Job: the red lower bill of a toy songbird, which opens 15° each time the bird bows and shuts by itself. Quantity: 400,000 a year.

It turns on a moulded post, 1.2 mm thick, that runs across the head; this is the datum. Shoulders leave 4.0 mm along the post. The head's flat face is 3.1 mm ahead, with a slot 1.8 mm wide on the middle plane that reaches 2.4 mm below the datum. The upper bill, 5.8 mm wide at the face, meets this one on a line that starts 1.9 mm above the datum and rises forward by 6°.

The drive is a round bar across the bird, 0.95 mm in radius and 5.8 mm long. At rest its centre is 5.8 mm behind and 14.5 mm below the datum. During the 20° bow it moves to 8.6 mm behind and 11.35 mm below, seen from the head. There is no room for a spring, and the available force is tiny.

With no spring, weight must shut the bill, so the inner arm has to outweigh it. The arm hangs down and back from the pivot and is deepest in its upper half. Its weight stays behind the post even when the bird is bowed, and lifts the bill shut.

The arm's straight front face lies just behind the bar, which meets it about 15.6 mm from the pivot at rest. As the bar moves back and up, it pushes the arm round by 15° and the bill drops open.

Friction must stay low, so the bore is 1.4 mm on the 1.2 mm post. The hub is 3.6 mm long, which leaves 0.4 mm between the shoulders. Arm and neck are 1.4 mm thick, so the neck moves freely in the 1.8 mm slot.

It is moulded in red ABS, parted on the bird's middle plane and gated at the arm's hidden end.

The part in CadQuery (millimetres):

```python
"""Lower beak, drawn where it sits in the bird: x ahead, y to the bird's left, z up. The post, which is the datum, runs along y through BEAK_AT (x, z)."""

import math
import cadquery as cq

DRAFT = 1.0
LEAD = 0.35  # lead-in of pegs, posts and their holes
FACE_X = 17.8
HUB_PLAY = 0.2
BILL_Z, BILL_L, BILL_RISE, BILL_HALF, BILL_HIGH = 36.8, 6.6, 6, 2.9, 2.4
BEAK_AT = (14.7, 34.9)
BEAK_T = 1.4
BEAK_POST_R, BEAK_HUB = 0.6, 1.8
BEAK_ARM = (15.6, -2, 252)  # reach, offset and direction of the face that the bar pushes


def section(x, half, high, slope):
    """The outline across X at x: a drafted half oval on a flat base, half wide to each side and high."""
    lean = min(slope * high, 0.6 * half)
    turns = [k * math.pi / 400 for k in range(401)]
    rise = [math.sin(t) if 0 < k < 400 else 0 for k, t in enumerate(turns)]
    fine = [cq.Vector(x, (half - lean * r) * math.cos(t), high * r) for t, r in zip(turns, rise)]
    run = [0]
    for a, b in zip(fine, fine[1:]):
        run.append(run[-1] + (b - a).Length)
    points = [fine[0]]
    for k in range(1, 12):
        s = run[-1] * k / 12
        i = sum(r <= s for r in run) - 1
        points.append(fine[i] + (fine[i + 1] - fine[i]) * ((s - run[i]) / (run[i + 1] - run[i])))
    points.append(fine[-1])
    ways = [cq.Vector(0, -lean, way * high).normalized() * (run[-1] / 12) for way in (1, -1)]
    arch = cq.Edge.makeSpline(points, tangents=ways, parameters=list(range(13)), scale=False)
    base = cq.Edge.makeLine(cq.Vector(x, -half, 0), cq.Vector(x, half, 0))
    return cq.Wire.assembleEdges([arch, base])


def even(rows, count=32):
    """Rows at even steps, on curves that pass through the given ones and never overshoot them."""
    steps = [math.hypot(b[0] - a[0], max(abs(v - u) for u, v in zip(a[1:], b[1:]))) for a, b in zip(rows, rows[1:])]
    rates = [[(v - u) / h for u, v in zip(a, b)] for a, b, h in zip(rows, rows[1:], steps)]
    slopes = [rates[0], *([2 * p * q / (p + q) if p * q > 0 else 0 for p, q in zip(a, b)] for a, b in zip(rates, rates[1:])), rates[-1]]
    out = []
    for i in range(count):
        s, k = i * sum(steps) / (count - 1), 0
        while k < len(steps) - 1 and s > steps[k]:
            s, k = s - steps[k], k + 1
        t, h = s / steps[k], steps[k]
        out.append([(1 + 2 * t) * (1 - t) ** 2 * a + t * (1 - t) ** 2 * h * p + t * t * (3 - 2 * t) * b + t * t * (t - 1) * h * q
                    for a, b, p, q in zip(rows[k], rows[k + 1], slopes[k], slopes[k + 1])])
    return out


def body(rows, draft):
    """A smooth solid along X through rows (x, half, high)."""
    rows = even(rows)
    near = [(rows[max(k - 1, 0)], rows[min(k + 1, len(rows) - 1)]) for k in range(len(rows))]
    steep = [min(math.hypot(1, abs(b[1] - a[1]) / (b[0] - a[0])), 4) for a, b in near]
    return cq.Solid.makeLoft([section(*r, math.tan(math.radians(draft)) * s) for r, s in zip(rows, steep)])


def bill():
    """The lower half of the bill."""
    length = BILL_L - 0.5
    rows = [(length * t, BILL_HALF * f, BILL_HIGH * f) for t, f in ((0, 1), (0.3, 0.88), (0.6, 0.64), (0.85, 0.35), (1, 0.12))]
    back = cq.Plane(origin=(FACE_X + 0.15, 0, BILL_Z), xDir=(0, 1, 0), normal=(1, 0, 0.15))
    return (
        cq.Workplane(obj=body([(-1, *rows[0][1:]), *rows], draft=6))
        .rotate((0, 0, 0), (1, 0, 0), 180)
        .translate((0, 0, -0.1))
        .rotate((0, 0, 0), (0, 1, 0), -BILL_RISE)
        .translate((FACE_X, 0, BILL_Z))
        .intersect(cq.Workplane(back).rect(20, 20).extrude(20))
    )


reach, off, slant = BEAK_ARM
arm = [(-0.2, off + 1.2), (3, off + 1), (4.5, off), (reach + 0.8, off), (reach + 0.8, off - 1.3), (10, off - 1.6), (7, off - 3.8), (2.5, off - 3.8), (0.2, off - 0.5)]
neck = (
    cq.Workplane("XZ")
    .polyline([(BEAK_AT[0], BEAK_AT[1] - 0.6), (FACE_X + 1.2, BILL_Z - 1.8), (FACE_X + 1.2, BILL_Z - 0.4), (BEAK_AT[0], BEAK_AT[1] + 0.9)])
    .close()
    .extrude(BEAK_T / 2, both=True)
)
# the arm whose weight shuts the bill
weight = (
    cq.Workplane("XZ", origin=(BEAK_AT[0], 0, BEAK_AT[1]))
    .transformed(rotate=(0, 0, slant))
    .polyline(arm)
    .close()
    .extrude(BEAK_T / 2, both=True)
)

# a hub across the bird, with a bore that has a lead-in at each end
post = cq.Workplane("XY", origin=(BEAK_AT[0], 0, BEAK_AT[1]))
bore_r = BEAK_POST_R + HUB_PLAY / 2
tip = bore_r + 0.9
root = tip + BEAK_HUB * math.tan(math.radians(DRAFT))
hub = (
    post.polyline([(0, -BEAK_HUB), (tip, -BEAK_HUB), (root, 0), (tip, BEAK_HUB), (0, BEAK_HUB)])
    .close()
    .revolve(360, (0, 0), (0, 1))
)
seat = (
    post.polyline([(0, BEAK_HUB), (bore_r + 0.7 * LEAD, BEAK_HUB), (bore_r, BEAK_HUB - LEAD), (bore_r, 0), (0, 0)])
    .close()
    .revolve(360, (0, 0), (0, 1))
)

result = (
    bill()
    .union(neck.union(weight))
    .union(hub)
    .cut(seat)
    .cut(seat.mirror("XZ"), clean=False)
)
```
